Each end of a drone's two landing skids needs a soft, non-slip shoe, so 40,000 are wanted a year. The skid is a plain 22 × 1.5 mm aluminium tube, 592 mm long and open at the end, and its axis must stand 16 mm above the ground. Two hard fittings with flared bores join it to the legs, 82 mm to each side of its middle. The nearest hard fitting on it reaches 14.25 mm below the axis and must stay clear when the loaded drone stands with 127 N on each shoe, although the skid's own bending takes up gap too. A 3 g landing on one side puts up to 762 N on a shoe. The shoes meet stones, mud, sunlight, pesticide and fertiliser, and must not pull off in wet soil.

EPDM stands up to sun, water and fertiliser, and a moulded cap needs neither screw nor glue. The bore is 21.5 mm for a 22 mm tube and 44 mm deep, so the stretched rubber grips over a long sleeve. With a modulus of about 4 MPa it presses on the tube with some 90 N in all, which at a wet friction of 0.3 holds only 27 N along the skid. A pull in wet soil must still be tested; if the shoe creeps, the bore goes down to 20.5 mm. A 4 mm end wall closes the tube against mud.

The outside is a rounded block, 34 mm wide, with a flat sole instead of a round one. The sole lies 17 mm below the axis, which leaves about 6 mm of rubber under the tube.

At rest, 127 N over the tube's 22 × 44 mm shadow is 0.13 MPa. With a modulus of about 4 MPa the rubber gives about 0.2 mm, which leaves about 2.55 mm of the hard fitting's 2.75 mm for the skid's bending. The flared fittings let the skid tilt, so it bends like a beam on two props 164 mm apart, with the load 192 mm outside them: 127 × 192² × (3 × 164 + 2 × 192) / (6 × 69,000 × 5,100) is 1.9 mm. The fitting then clears the ground by about 0.6 mm. With the sole only 16 mm below the axis it would be about 0.35 mm short, and would touch before the shoes carry the full load. Without load the axis stands 17 mm above the ground; at half the load the bending brings it back to 16 mm at the fittings, and at full load to about 15 mm. So the 16 mm asked for is met only near half the load and missed by about 1 mm at either end; the buyer must still agree to that, as a sole at 16 mm would let the fitting touch. In the hard landing the pressure rises to 0.8 MPa at most, to be tested with the chosen hardness.

Rounded edges at the tip let the skid slide over stubble.

CAD program (OpenSCAD, mm):

```openscad
// Foot. The skid's end lies at x = 0.

$fn = 96;

LEG_D = 22;
SKID_Z = 16;
SOLE_DROP = 1;  // the sole lies lower by this, as the skid bends under load
eps = 0.01;

// A round post from z0 to z1 with its top edge rounded.
module post(r, z0, z1, radius) {
    rotate_extrude()
        hull() {
            translate([0, z0]) square([r, z1 - radius - z0]);
            translate([0, z0]) square([r - radius, z1 - z0]);
            translate([r - radius, z1 - radius]) circle(radius);
        }
}

// A prism with corners of radius r and the edges of its top face rounded.
module eased_prism(x0, x1, y0, y1, r, z0, z1, radius) {
    hull()
        for (x = [x0 + r, x1 - r], y = [y0 + r, y1 - r])
            translate([x, y, 0]) post(r, z0, z1, radius);
}

difference() {
    rotate([90, 0, 90])
        eased_prism(-17, 17, -SKID_Z - SOLE_DROP, 15, 6, -44, 4, 3);
    rotate([0, -90, 0])
        cylinder(d = LEG_D - 0.5, h = 44 + eps);
}
```
